This flange holds the top of a cryopump's helium cylinder between vessel neck and crankcase. Angles run from the motor's side; all screws are M5 on a 114 mm circle.

- Below: neck flange, 127 mm across, 94 mm bore, with a 94 x 2 mm O-ring in a 1.5 mm recess. Threads at 45, 135, 225 and 315 degrees.
- Cylinder tube: 82.4 mm outside, 80 mm bore, joined for good.
- Above: crankcase foot, 127 mm across, with a spigot 82 mm across and 3 mm long inside an 82 x 2 mm O-ring. Screws come down at 75, 105, 180, 255 and 285 degrees. At 0 degrees the motor is in the way, and one comes up from beneath the neck flange.

Helium at 25 bar lifts the crankcase with 15 kN and pulls the tube down with 12.6 kN. At overhauls the displacer goes in from above; its seal measures 80.5 mm when free. Vacuum outside. 300 a year.

Helium forces pass through this ring from tube to crankcase, so the tube's joint comes first. The tube sits 7 mm deep in an 82.5 mm socket and is furnace brazed. Its 12.6 kN acts on π × 82.4 × 7 = 1,810 mm², or 7 MPa in shear. Stainless 304 suits both the brazing and the vacuum, and the round form is turned, then drilled.

After brazing, flange and tube are honed together to 80 mm, so the seal meets no ledge. Above that a 20 degree cone opens to 82.1 mm, wider than the free seal, and guides it in. The same mouth centres the crankcase.

A 93.9 mm spigot, 3 mm long, centres the flange in the neck and backs the lower O-ring. The upper O-ring gets a step 1.5 mm deep, for a quarter's squeeze.

The ring is 11 mm thick. Counterbores 5.5 mm deep sink the four neck screws' heads below the crankcase's foot and leave 5.5 mm under them. Five holes are tapped; the sixth, at 0 degrees, is clear for the screw from beneath.

CAD program (CadQuery, mm):

```python
"""Warm flange."""

from math import cos, radians, sin, tan
import cadquery as cq


def polar(r, *angles):
    return [(r * cos(radians(a)), r * sin(radians(a))) for a in angles]


def bolt_circle(d, count, start=0):
    return polar(d / 2, *[start + 360 * k / count for k in range(count)])


CLEAR = {4: 4.5, 5: 5.5, 6: 6.6, 8: 9}
COUNTERBORE = {4: 7.5, 5: 9.5}
SEAT_DEPTH = 1.5
SEAT_WIDTH = 2.7
SLIP = 0.1
SPIGOT = 3
EDGE = 0.4
WALL = 2
NECK_D = 98
NECK_BORE = NECK_D - 2 * WALL
HEAD_D, HEAD_T, HEAD_PCD = 127, 11, 114
FOOT_SCREWS, UNDER_SCREW = polar(HEAD_PCD / 2, 75, 105, 180, 255, 285), polar(HEAD_PCD / 2, 0)
NECK_SCREWS = bolt_circle(HEAD_PCD, 4, 45)
NECK_SINK = 5.5
BORE_1 = 80
TUBE_1 = 82.4
WARM_SOCKET = 4
MOUTH_1 = 82
MOUTH_DEPTH = 3.3


def lead_in(d, mouth, z, angle=20):
    """The cone that leads a seal down from z into a bore of diameter d."""
    return [(d / 2, z - (mouth - d) / 2 / tan(radians(angle))), (mouth / 2, z)]


def ring_seat(d, face):
    """The step for an O-ring round a spigot of diameter d."""
    r = d / 2 + SEAT_WIDTH
    return [(r, face - SEAT_DEPTH), (r, face)]


bore = (
    cq.Workplane("XZ")
    .polyline([
        (0, -SPIGOT),
        ((TUBE_1 + SLIP) / 2, -SPIGOT),
        ((TUBE_1 + SLIP) / 2, WARM_SOCKET),
        (BORE_1 / 2, WARM_SOCKET),  # honed in one with the tube
        *lead_in(BORE_1, MOUTH_1 + SLIP, HEAD_T - MOUTH_DEPTH),
        ((MOUTH_1 + SLIP) / 2, HEAD_T - SEAT_DEPTH),
        *ring_seat(MOUTH_1, HEAD_T),
        (0, HEAD_T),
    ])
    .close()
    .revolve(360, (0, 0, 0), (0, 1, 0))
)

spigot = cq.Workplane("XY").circle((NECK_BORE - SLIP) / 2).extrude(-SPIGOT)

flange = (
    cq.Workplane("XY")
    .circle(HEAD_D / 2)
    .extrude(HEAD_T)
    .edges("%CIRCLE")
    .chamfer(EDGE)
    .union(spigot)
    .cut(bore)
    .copyWorkplane(cq.Workplane("XY", origin=(0, 0, HEAD_T)))
    .pushPoints(FOOT_SCREWS)
    .hole(5)
    .pushPoints(UNDER_SCREW)
    .hole(CLEAR[5])
    .pushPoints(NECK_SCREWS)
    .cboreHole(CLEAR[5], COUNTERBORE[5], NECK_SINK)
)

result = flange
```
